Each 400 V bushing of a transformer ends in an upright copper stem, threaded M30 × 2, and its current of 909 A, or 23 kA in a short circuit, has to pass into a flat flexible connector. Measured from the tank cover, the stem's nut ends at 103 mm and the stem at 162 mm; the connector's end is 60 mm wide, starts at 190 mm, has 13.5 mm holes at 210 and 250 mm, and its contact face stands 6 mm to one side of the stem's axis. The joint must stay tight through daily heating and 50 Hz vibration yet come off for work on the bushing's seals, neighbouring stems are 150 mm apart, and the works needs 1,200 pieces a year.

A round thread has to become a flat face here, and the thread must not loosen. I mill the piece from C360 brass, which cuts cleanly and conducts well enough over so short a path: 90 mm of palm has about 8 µΩ, and 909² × 8 µΩ is 7 W.

- **Block:** 45 mm thick and 50 mm high. It starts at 130 mm, so 32 mm of stem is engaged.
- **Pinch:** a 2 mm slit runs 36 mm up through the threaded bore. An M10 bolt, 28 mm from the axis, closes it on the stem, which takes the play out of the thread. The block is 10 mm longer on that side to hold the bolt.
- **Palm:** 60 × 12 mm, to match the connector. At a bolt hole the current density is 909 / (46.5 × 12) = 1.6 A/mm². The palm rises from 180 mm, so the connector's end clears the thicker block by 10 mm.

The part in OpenSCAD (millimetres):

```openscad
// LV flag. Screws onto the stem and is pinched; its palm takes a bar end 60.
// z = 0 is the block's underside, 130 mm above the tank cover; the stem's axis is x = y = 0.

$fn = 96;

eps = 0.01;

CLEAR_10 = 11;
CLEAR_12 = 13.5;
BAR_W = 60;
LV_STEM = 30;
FLAG_Z = 130;
FLAG_H = 50;
FLAG_T = 12;
FLAG_HOLES = [210, 250];
FLAG_W = 45;
FLAG_EAR = 10;
FLAG_BORE = 40;
FLAG_SLIT = 2;
PINCH_AT = [28, 18];

// A box between two ends on each axis.
module block(xs, ys, zs) {
    translate([xs[0], ys[0], zs[0]])
        cube([xs[1] - xs[0], ys[1] - ys[0], zs[1] - zs[0]]);
}

// A cylinder along x, between two ends, at (y, z).
module hole(d, at, between) {
    rotate([90, 0, 90])
        translate([at[0], at[1], between[0]])
            cylinder(d = d, h = between[1] - between[0]);
}

module flag() {
    difference() {
        union() {
            block([-FLAG_W / 2, FLAG_W / 2], [-BAR_W / 2, BAR_W / 2 + FLAG_EAR], [0, FLAG_H]);
            block([-FLAG_T / 2, FLAG_T / 2], [-BAR_W / 2, BAR_W / 2],
                  [FLAG_H - eps, FLAG_HOLES[1] + 20 - FLAG_Z]);
        }
        rotate_extrude()
            polygon([
                [0, -eps],
                [LV_STEM / 2, -eps],
                [LV_STEM / 2, FLAG_BORE - 0.6],
                [0, FLAG_BORE + 8.4]
            ]);
        block([-FLAG_SLIT / 2, FLAG_SLIT / 2], [-BAR_W, BAR_W], [-eps, FLAG_BORE - 4]);
        for (z = FLAG_HOLES)
            hole(CLEAR_12, [0, z - FLAG_Z], [-FLAG_W, FLAG_W]);
        hole(10, PINCH_AT, [-FLAG_W, 0]);
        hole(CLEAR_10, PINCH_AT, [0, FLAG_W]);
    }
}

flag();
```
